We need the part that joins a toy figure's clear dome, helmet and lamp to its hollow torso. Datum: the dome's centre. The dome's axis leans 43° forward.

Along that axis, the dome (26.2 across, with a small gate stub at the rear of its foot) ends 1.6 below the datum, and the torso has a flat seat 3.6 below it, in a recess 28.8 across. The helmet stands level with the dome's edge. A 3 mm lamp with a 3.8 flange comes from below, 1 mm behind the axis.

The torso's front and rear shells close on this part. Measured upright, on each side and from 11 mm off the centreline outward, the front shell has a stop face 2.7 behind the datum. The rear shell has a ledge with its underside 2.6 below the datum. Ribs lie 4.6 below it. At the ledge's height the side walls are 13.5 out beside the stop face, and draw in to 12.5 at 8.3 behind the datum.

The dome may be pulled with 70 N along its axis. 200,000 a year.

The shells already offer a stop and a ledge on each side, so the collar needs no screws: two hooks reach down and are caught as the torso closes.

It is one ABS moulding, 28.7 across, with a deck 1.3 thick. The dome's seat is 26.44 across and 1.6 deep, which leaves 0.12 a side for glue. A relief at its rear takes the stub of the dome's gate.

Each hook's toe stands level although the deck is tilted. It is 1.6 wide, 1.5 high and 5.5 long. Of the 70 N, 51 N lifts: 25.6 N a side, up to 1 mm out, gives 25.6 / 2.06 = 12 MPa, and the forward pull adds 3. The toe's front end takes more than this average, but ABS takes about 40 briefly. A rib under the deck ties the hooks together, and pads tie them to the skirt.

A window through the deck over each toe lets the mould form its top and front without a side core. The window's outer face and the hook's face opposite lean 1.5°, which widens the window by 0.16 a side at the deck: without draft over up to 6.1 mm, the core would scrape the hook and gall on the steel it shuts against. The window's rear corner cuts 0.08 into the wall of the dome's seat, where the glue fills 0.2 instead of 0.12. The lamp has a 3.2 hole in a raised socket. Six studs and a head rest dress the deck.

The part in CadQuery (millimetres):

```python
"""Collar, drawn with the dome's axis upright and the dome's centre as origin: y (t) runs up and back along the deck, z (h) along the axis.

DOME_Y, DOME_Z, HOOK_Y and HOOK_Z are places on the standing figure, from the shells' parting and the ground.
"""

import math
import cadquery as cq


def oblong(a0, a1, b0, b1):
    return [(a0, b0), (a1, b0), (a1, b1), (a0, b1)]


DRAFT = 1.5  # degrees
SINK = 0.4  # a stud starts this far below the deck's face
END_PLAY = 0.1
DOME_Y = -2.7
DOME_Z = 111.2
DOME_D = 26.2
COLLAR_TILT = 43
COLLAR_D, COLLAR_H, DECK_H, DECK_T, DOME_PLAY = 28.7, 3.6, -1.6, 1.3, 0.12
DOME_GATE_W, DOME_GATE_ROOM = 3, 0.3  # a relief at the back of the dome's seat takes the stub of its gate
HOOK_X = 10.8
HOOK_STEM = 2.2
HOOK_TOE = 1.6
HOOK_Y, HOOK_Z = (END_PLAY, 5.6), (106.9, 108.4)  # the toe, as it stands on the robot
HOOK_TIE_T, HOOK_TIE_H, HOOK_PAD = 1.1, 3, 2.4  # a rib under the deck from hook to hook; a pad that ties each to the skirt reaches this far round it
DECK_STUDS, DECK_STUD_R, DECK_STUD_D = (28, 41, 54), 10.75, 1.9
REST_ARC = 122  # the head rest, in degrees
LED_D = 3
LED_T, LED_SOCKET_D, LED_SOCKET_H, LED_PLAY = 1, 5.6, 1.2, 0.2
LEAN = math.tan(math.radians(DRAFT))

COLLAR = cq.Plane((0, DOME_Y, DOME_Z)).rotated((COLLAR_TILT, 0, 0))

r, seat, under = COLLAR_D / 2, DOME_D / 2 + DOME_PLAY, DECK_H - DECK_T


def plate(x0, x1, t0, t1, top, foot=-0.1):
    """A flat-topped rib or pad with drafted sides, under the deck."""
    width, depth, spread = x1 - x0, t1 - t0, 2 * LEAN * top
    return (
        cq.Workplane("XY", origin=((x0 + x1) / 2, (t0 + t1) / 2, under - foot))
        .rect(width + spread, depth + spread)
        .workplane(offset=foot - top)
        .rect(width, depth)
        .loft(ruled=True)
    )


def between(flanks):
    """A solid with straight sides from one flank to the other."""
    wires = [cq.Wire.makePolygon(flank, close=True) for flank in flanks]
    return cq.Workplane(obj=cq.Solid.makeLoft(wires, True))


def hook_toe():
    """The corners (t, h) of a hook's toe: front and rear of its underside, then rear and front of its top."""
    corners = [COLLAR.toLocalCoords(cq.Vector(0, y, z)) for y, z in oblong(*HOOK_Y, *HOOK_Z)]
    return [(p.y, p.z) for p in corners]


def hook_window():
    """The way through the deck to the top and the front of a toe. Its flanks lean apart toward the deck, so that the core draws."""
    heel, _, rear, front = hook_toe()
    sides = [[(t + way * END_PLAY, h), (t + way * 2 * END_PLAY, 1)] for (t, h), way in ((heel, -1), (rear, 1))]
    outline = [*sides[0][::-1], heel, front, rear, *sides[1]]
    return between([[(x + way * LEAN * (h - rear[1]), t, h) for t, h in outline] for x, way in ((HOOK_X, -1), (HOOK_X + HOOK_TOE, 1))])


toe = hook_toe()

collar = (
    cq.Workplane("XZ")
    .polyline([(r, -COLLAR_H), (r - 1.3, -COLLAR_H), (r - 1.4, under), (0, under), (0, DECK_H), (seat, DECK_H), (seat + 0.03, 0), (seat + 0.87, 0)])
    .bezier([(seat + 0.87, 0), (r - 0.05, -0.3), (r, -COLLAR_H)])
    .close()
    .revolve(360, (0, 0, 0), (0, 1, 0))
)

# room for the stub of the dome's gate
gate_r = seat + DOME_GATE_ROOM
gate_t = math.sqrt(gate_r**2 - (DOME_GATE_W / 2) ** 2)
gate = (
    cq.Workplane("XY", origin=(0, 0, DECK_H))
    .moveTo(-DOME_GATE_W / 2, 0)
    .lineTo(DOME_GATE_W / 2, 0)
    .lineTo(DOME_GATE_W / 2, gate_t)
    .threePointArc((0, gate_r), (-DOME_GATE_W / 2, gate_t))
    .close()
    .extrude(COLLAR_H, taper=-DRAFT)
)
collar = collar.cut(gate)

stud_h = 1.3 + SINK
places = [
    (way * DECK_STUD_R * math.sin(math.radians(angle)), -DECK_STUD_R * math.cos(math.radians(angle)))
    for angle in DECK_STUDS
    for way in (1, -1)
]
studs = (
    cq.Workplane("XY", origin=(0, 0, DECK_H - SINK))
    .pushPoints(places)
    .circle(DECK_STUD_D / 2 + LEAN * stud_h)
    .extrude(stud_h, taper=DRAFT)
    .faces(">Z")
    .edges()
    .fillet(0.8)
)
collar = collar.union(studs)

# the head rest
rest_r, rest_w, rest_h = DECK_STUD_R - 0.3, 1.6, 1.2
rest_in = rest_h / math.tan(math.radians(76))
rest = (
    cq.Workplane("XZ")
    .polyline([
        (rest_r - rest_w / 2, DECK_H),
        (rest_r + rest_w / 2, DECK_H),
        (rest_r + rest_w / 2 - rest_in, DECK_H + rest_h),
        (rest_r - rest_w / 2 + rest_in, DECK_H + rest_h),
    ])
    .close()
    .revolve(REST_ARC, (0, 0, 0), (0, 1, 0))
    .rotate((0, 0, 0), (0, 0, 1), 90 - REST_ARC / 2)
)
collar = collar.union(rest)

# lamp socket
socket = cq.Workplane("XY", origin=(0, LED_T, DECK_H)).circle(LED_SOCKET_D / 2).extrude(LED_SOCKET_H, taper=DRAFT)
lamp = cq.Workplane("XY", origin=(0, LED_T, -COLLAR_H)).circle((LED_D + LED_PLAY) / 2).extrude(COLLAR_H)
collar = collar.union(socket).cut(lamp)

# two hooks with their pads and the rib between them; a window over each forms its toe
stem = [(toe[0][0] - 0.15, under + 0.1), *toe[:3], (toe[2][0] + 0.15, under + 0.1)]
hook = between([
    [(HOOK_X - HOOK_STEM + LEAN * (under - h), t, h) for t, h in stem],
    [(HOOK_X, t, h) for t, h in stem],
])
tie = plate(-HOOK_X + 1, HOOK_X - 1, toe[2][0] - HOOK_TIE_T + 0.25, toe[2][0] + 0.25, HOOK_TIE_H)
skirt = cq.Workplane("XY", origin=(0, 0, under - 2)).circle((COLLAR_D - 1.5) / 2).extrude(3)
pad = plate(
    HOOK_X - HOOK_STEM - HOOK_PAD / 2, r, toe[0][0] - HOOK_PAD, toe[2][0] + HOOK_PAD, COLLAR_H + under - 0.05
).intersect(skirt)
toe_block = cq.Workplane("YZ", origin=(HOOK_X, 0, 0)).polyline(toe).close().extrude(HOOK_TOE)

collar = (
    collar.union(hook.mirror("YZ", union=True))
    .union(tie)
    .union(pad.mirror("YZ", union=True))
    .cut(hook_window().mirror("YZ", union=True))
    .union(toe_block.mirror("YZ", union=True))
)

result = collar
```
